- The middle piece of a walking robot's universal ankle joint, between shank and foot.
- Datum: the pitch axis, along Y, at mid-width. X forward, Z up.
- Shank: two ears with inner faces at Y ±22 and a 10 mm axle on the datum axis; pitch from -50 to 60°.
- Foot: two lugs with inner faces at X ±11 and a 10 mm axle along X, 17 mm below the pitch axis; roll ±20°. The foot's floor lies 48 below the pitch axis.
- Ankle rods: two, from the foot's heel up to the drives in the shank. Their lower balls sit 23 mm behind the pitch axis and 15 mm to each side of the middle, and their ends are 9.5 mm thick. With the toes 50° up and no roll, the middle of the nearer one passes 13.5 mm from the pitch axis.
- Both axles stand still in their forks. This part turns on them in four flanged plain bushes, 12 mm outside, 9 mm deep, with flanges 0.95 thick.
- Worst load: 5 kN down through both axes, on tiptoe at full ankle torque.
- Shocks at every step; no regular greasing.
- 100 a year.

Both axes must stay square and 17 mm apart, so one solid block of 7075 is milled along its two bores, and these are reamed to 12 mm for the bushes. That leaves a web of 5 mm between the bores.

The upper bar is 42 mm long and the lower block 20 mm. With the bush flanges on, each has about 0.05 mm left at each side of its fork.

The 5 kN split over two bushes gives 2,500 / (10 × 9) = 28 MPa, light work for PTFE-lined bushes. Where the bar meets the lower block, 7 mm from the bush's middle, a ring of 17.2 mm round the bore takes 17.5 N m / 381 mm³ = 46 MPa. It bends most in the middle, 16.5 mm from each bush's middle. Counting only what stands above the lower bore, that is at most 41 N m / 590 mm³ = 70 MPa, low for this alloy under repeated steps.

The lower block is only 19 mm wide across the foot.

The upper bar is only 17.2 mm thick and round on top, because of the rod ends behind it. With the toes 50° up and no roll, 13.5 - 4.75 - 8.6 leaves about 0.15 mm. Roll closes that gap: at the full 20°, a rod end hits the bar from about 37° toe up, and the shank's ears sooner. A slimmer bar can't cure this, as at 50° the axle itself is in the way. With the toes down, a rod end hits the shank above its fork instead, from about 53° at the full 20° of roll. So the designer of the ankle's control is asked to allow roll only between 20° toe up and 45° toe down. The ankle then has its full pitch and its full roll, but not both at once: beyond those two angles the foot can't roll to suit the ground.

The part in build123d (millimetres):

```python
"""Ankle cross."""

import math
from build123d import *

ANKLE_DROP = 17  # the ankle's roll axis lies under its pitch axis


def spot(axis, u, v, w):
    return Vector({"x": (w, u, v), "y": (u, w, v), "z": (u, v, w)}[axis])


def rounded(*corners):
    """An outline through corners (u, v) or (u, v, radius): for each corner, the start, middle and end of its arc."""
    out = []
    for before, here, after in zip(corners[-1:] + corners[:-1], corners, corners[1:] + corners[:1]):
        p, radius = Vector(*here[:2]), here[2] if len(here) > 2 else 0
        a, b = (Vector(*before[:2]) - p).normalized(), (Vector(*after[:2]) - p).normalized()
        half = math.acos(max(-1, min(1, a.dot(b)))) / 2
        run = radius / math.tan(half)
        out.append((p + a * run, p + (a + b).normalized() * (radius / math.sin(half) - radius), p + b * run) if radius else (p,))
    return out


def both_sides(*corners):
    """A rounded outline from its half at positive u, listed upward."""
    return rounded(*corners, *((-c[0], *c[1:]) for c in corners[::-1] if c[0]))


def sketch(axis, w, outline):
    arcs, edges = [[spot(axis, p.X, p.Y, w) for p in arc] for arc in outline], []
    for arc, following in zip(arcs, arcs[1:] + arcs[:1]):
        if len(arc) == 3:
            edges.append(Edge.make_three_point_arc(*arc))
        if (arc[-1] - following[0]).length > 1e-6:
            edges.append(Edge.make_line(arc[-1], following[0]))
    return Face(Wire(edges))


def rod(axis, a, b, d, at=(0, 0)):
    return Solid.make_cylinder(d / 2, abs(b - a), Plane(spot(axis, *at, min(a, b)), z_dir=spot(axis, 0, 0, 1)))


def pad(axis, a, b, outline, mode=Mode.ADD):
    extrude(sketch(axis, a, outline), abs(b - a), spot(axis, 0, 0, b - a).normalized(), mode=mode)


def trim(axis, outline):
    pad(axis, -600, 600, outline, Mode.INTERSECT)


def bore(axis, a, b, d, spots=((0, 0),)):
    add([rod(axis, a, b, d, at) for at in spots], mode=Mode.SUBTRACT)


ANKLE_EARS = (22, 30)
ANKLE_BUSH = 12
CROSS_X, CROSS_Y = 10, ANKLE_EARS[0] - 1

with BuildPart() as cross:
    pad("y", -CROSS_Y, CROSS_Y, both_sides((CROSS_X, -30), (CROSS_X, -8), (8.6, -5), (8.6, 8.6, 8.5)))
    trim("x", both_sides((9.5, -ANKLE_DROP - 9.5, 9), (9.5, -9.5, 4), (CROSS_Y + 1, -9.5), (CROSS_Y + 1, 12)))
    bore("y", -30, 30, ANKLE_BUSH)
    bore("x", -30, 30, ANKLE_BUSH, [(0, -ANKLE_DROP)])

result = cross.part
```
